A finger-operated button locks the folding arms and the removable legs of a drone, outdoors in rain and grit, at twelve places on each craft, or 1,800 a year. It works in a blind bore 8 mm in diameter and 13.5 mm deep, whose mouth is closed by a bush of 6 mm bore and 3.5 mm length, and is pushed out by a spring of 5.8 mm inside diameter that needs 8.8 mm of length at rest and may be pressed 3.8 mm further. Outside the mouth lies a plate with a 6 mm hole, 1.5 mm thick at the arms and 2 mm with a 0.1 mm gap at the legs; the plate must stay locked against 700 N sideways, yet slide off once a finger has pressed the button level with its outer face.

The button has to do two opposite things: hold a plate squarely, and let it go when pressed only as far as a fingertip reaches.

Its 5.96 mm nose stands 3.7 mm out of the bush. The first 1.4 mm is cylindrical and carries the side load. In shear that is 700 N over 27.9 mm², or 25 MPa. The last 2.3 mm is a 45° cone. Pressed level with a 2 mm plate, the cylinder is already inside the plate's inner face, and the plate then pushes the cone down by itself.

A flange, 7.6 x 1.2 mm, meets the bush and keeps the button in. Behind it a 4 mm stem, 5 mm long, stands free inside the spring and touches the bore's floor after 3.8 mm, so the spring is never crushed. The bore guides the spring, which is 7 mm across outside. I turn it from 303 stainless bar in two chuckings, which suits the number and needs no coating on the sliding faces.

The model, in OpenSCAD:

```openscad
// Lock button. A finger presses it flush, and its cone then slides under the plate. Its flange meets the bush at z = 0, and its stem ends its travel.

$fn = 96;

lock_d = 6;
lock_play = 0.04;
lock_nose = 7.2;
lock_cone = 2.3;
lock_flange = [7.6, 1.2];
lock_stem = [4, 5];

nose = lock_d - lock_play;
flange = lock_flange[0];
thick = lock_flange[1];
stem = lock_stem[0];
length = lock_stem[1];

// Revolves (diameter, z) corners about z.
module turned(outline) {
    rotate_extrude()
        polygon([for (p = outline) [p[0] / 2, p[1]]]);
}

turned([
    [0, -thick - length],
    [stem - 0.6, -thick - length],
    [stem, 0.3 - thick - length],
    [stem, -thick],
    [flange, -thick],
    [flange, 0],
    [nose, 0],
    [nose, lock_nose - lock_cone],
    [nose - 2 * lock_cone, lock_nose],
    [0, lock_nose]
]);
```
